We need the plate that holds 96 pipette tips in a lidded rack and lifts out by hand. Tips: 8 × 12 at 9 mm pitch, 4.0 mm holes, collars from 4.5 mm across, up to 38 mm below the collar.

Datum: centre of the ledge it stands on, z up. The ledge is 114 × 78 mm inside and 116.4 × 80.4 mm outside; its wall ends at z 8.8. Midway along both long sides a 30.4 mm bulge reaches y ±39.1, with 6 mm barbs at x ±8, crests y ±38.35, z 2. Support ribs reach z 0 at y 0 and x ±36. Keep tips 1.5 mm off the floor at z −26. The lid leaves 117 mm of length, up to z 32.7.

A row takes 100 N; sag 0.5 mm at most. Pull-out: 5 to 15 N. Autoclaved at 121 °C. Yearly need: 500,000.

The tips need their seats at least 38 + 1.5 − 26 = 13.5 mm above the ledge. I put them at 16.8 mm, and use that height for stiffness: a 1.3 mm plate with ribs 15.5 mm deep, one lengthwise and five across. Three of them land on the supports below.

It is injection moulded in medical polypropylene, which stands the autoclave. The holes widen slightly downward so that the core pins draw out, and sleeves lengthen them to 3.8 mm to steady the tips. The lead-in stops at 4.4 mm, which leaves a 4.5 mm collar a narrow flat seat.

The flange is 116 × 80 mm, notched for 36 mm to clear each bulge. A sill closes each notch at its foot and reaches y ±38.85, so the barbs overlap it by 0.5 mm; its bevelled edge rides over them both ways. A dimpled tab at each end, 20 mm wide, stands 9 mm above the rim.

CAD program (CadQuery, mm):

```python
"""Deck."""

from math import radians, tan
import cadquery as cq

DRAFT = 1
RIB_DRAFT = 0.5
EDGE_R, ROOT_R = 0.5, 0.3
PLAY = 0.25  # a side, between mouldings
BASE_W = 83
BASE_H = 38
WALL = 1.2
BAND_Z = 28
LEDGE_Z = BAND_Z + WALL  # carries the deck
BAND_RECESS_DEEP = 1.2
SNAP_OUT = 30
SNAP_Y = BASE_W / 2 - BAND_RECESS_DEEP - WALL
COLUMNS, ROWS, PITCH = 12, 8, 9  # pitch 9, for multichannel pipettes
HOLE_D, MOUTH_D, LEAD_IN = 4, 4.4, 0.5  # tip holes, with a flat seat for collars from 4.5
FLANGE_L, FLANGE_W, FLANGE_R = 116, 80, 4.5
FLANGE_H = BASE_H + 1 - LEDGE_Z
PLATFORM_L, PLATFORM_W, PLATFORM_R = 108.5, 72.5, 3.5
DECK_H = FLANGE_H + 7
DECK_WALL, PLATE_T = 1, 1.3
DECK_NOSE, NOSE_ANGLE = 1, 15  # lead-in round the foot
NOTCH_W = 36
SILL_T = 1.3  # closes each notch at its foot and snaps under the base's barbs
RELIEF_W, RELIEF_DEEP, RELIEF_WALL = 22, 0.7, 0.7
TAB_W, TAB_H, TAB_T, TAB_R = 20, 8, 1.6, 2
DIMPLES, DIMPLE_PITCH, DIMPLE_R, DIMPLE_DEEP = (7, 3), (2.5, 2), 1, 0.2
GATE_X, GATE_MARK_D, GATE_MARK_DEEP = 27, 3, 0.2  # the two pin gates lie in these dimples
SLEEVE_D, SLEEVE_H = 5.2, 2.5
DECK_RIBS, DECK_RIB_T = 5, 0.5  # one after every second column, and a long one


def tier(length, width, radius, z0, z1, draft=DRAFT, inset=0, at=(0, 0)):
    """A block with round corners, less an inset all round, that narrows by its draft from z0 to z1."""
    outline = cq.Sketch().rect(length - 2 * inset, width - 2 * inset)
    if radius:
        outline = outline.vertices().fillet(radius - inset).reset()
    plane = cq.Plane((*at, z0), (1, 0, 0), (0, 0, z1 - z0))
    return cq.Workplane(plane).placeSketch(outline).extrude(abs(z1 - z0), taper=draft)


def lean(height, draft=DRAFT):
    return height * tan(radians(draft))


def deck_form(inset=0):
    """Platform on its notched flange: the deck's outside or, inset by a wall, the room under it."""
    foot, top = (0, DECK_H - PLATE_T) if inset else (DECK_NOSE, DECK_H)
    form = tier(FLANGE_L, FLANGE_W, FLANGE_R, foot, FLANGE_H - inset, RIB_DRAFT, inset)
    if not inset:
        form = form.faces(">Z").edges().fillet(EDGE_R)
        form = form.union(tier(FLANGE_L, FLANGE_W, FLANGE_R, foot, 0, NOSE_ANGLE))
    for y in (-FLANGE_W / 2, FLANGE_W / 2):
        form = form.cut(tier(NOTCH_W + 2 * inset, 20, 0, FLANGE_H, 0, at=(0, y)))

    platform = tier(PLATFORM_L, PLATFORM_W, PLATFORM_R, 0, top, RIB_DRAFT, inset)
    platform = platform.faces(">Z").edges().fillet(ROOT_R if inset else EDGE_R)
    deep = RELIEF_DEEP + lean(DECK_H, RIB_DRAFT) + (RELIEF_WALL if inset else 0)
    for x in (-PLATFORM_L / 2, PLATFORM_L / 2):
        platform = platform.cut(
            tier(2 * deep, RELIEF_W + inset, 0, DECK_H, FLANGE_H - inset, RIB_DRAFT, at=(x, 0))
        )
    return form.union(platform)


under = DECK_H - PLATE_T
deck = deck_form()

# Sills in the notches
edge = SNAP_Y - PLAY
sill = (
    cq.Workplane("YZ")
    .polyline([
        (0, 0),
        (edge - lean(DECK_NOSE, NOSE_ANGLE), 0),
        (edge, DECK_NOSE),
        (edge - lean(SILL_T - DECK_NOSE, SNAP_OUT), SILL_T),
        (0, SILL_T),
    ])
    .close()
    .extrude(NOTCH_W / 2, both=True)
)
deck = deck.union(sill).union(sill.rotate((0, 0, 0), (0, 0, 1), 180))

# Underside: ribs, and a sleeve under each hole
room = deck_form(DECK_WALL)
rib = DECK_RIB_T + 2 * lean(under, RIB_DRAFT)
room = room.cut(tier(FLANGE_L, rib, 0, under, 0, RIB_DRAFT))
for i in range(DECK_RIBS):
    x = (i - (DECK_RIBS - 1) / 2) * 2 * PITCH
    room = room.cut(tier(rib, FLANGE_W, 0, under, 0, RIB_DRAFT, at=(x, 0)))
sleeve = cq.Solid.makeCone(
    SLEEVE_D / 2 - lean(SLEEVE_H), SLEEVE_D / 2, SLEEVE_H, cq.Vector(0, 0, under - SLEEVE_H)
)
grid = cq.Workplane("XY").rarray(PITCH, PITCH, COLUMNS, ROWS)
room = room.cut(grid.eachpoint(lambda loc: sleeve.moved(loc)))
deck = deck.cut(room)

# Tip holes: narrowest just under the lead-in
end = under - SLEEVE_H
hole = (
    cq.Workplane("XZ")
    .polyline([
        (0, end),
        (HOLE_D / 2 + lean(DECK_H - LEAD_IN - end, RIB_DRAFT), end),
        (HOLE_D / 2, DECK_H - LEAD_IN),
        (MOUTH_D / 2, DECK_H),
        (0, DECK_H),
    ])
    .close()
    .revolve(360, (0, 0, 0), (0, 1, 0))
    .val()
)
deck = deck.cut(grid.eachpoint(lambda loc: hole.moved(loc)))
deck = deck.cut(
    cq.Workplane("XY", origin=(0, 0, DECK_H))
    .rarray(2 * GATE_X, 1, 2, 1)
    .circle(GATE_MARK_D / 2)
    .extrude(GATE_MARK_DEEP, both=True)
)

# Grip tabs, dimpled outside
face = FLANGE_L / 2 - lean(FLANGE_H, RIB_DRAFT)
tab = tier(TAB_T, TAB_W, 0, FLANGE_H - EDGE_R, FLANGE_H + TAB_H, at=(face - TAB_T / 2, 0))
tab = tab.faces(">Z").edges("|X").fillet(TAB_R)
dimple_plane = cq.Plane(
    (face - lean(TAB_H / 2) + DIMPLE_R - DIMPLE_DEEP, 0, FLANGE_H + TAB_H / 2),
    (0, 1, 0),
    (1, 0, lean(1)),
)
tab = tab.cut(
    cq.Workplane(dimple_plane)
    .rarray(*DIMPLE_PITCH, *DIMPLES)
    .sphere(DIMPLE_R, direct=cq.Vector(0, 1, 0), combine=False)
)
deck = deck.union(tab).union(tab.rotate((0, 0, 0), (0, 0, 1), 180))

result = deck
```
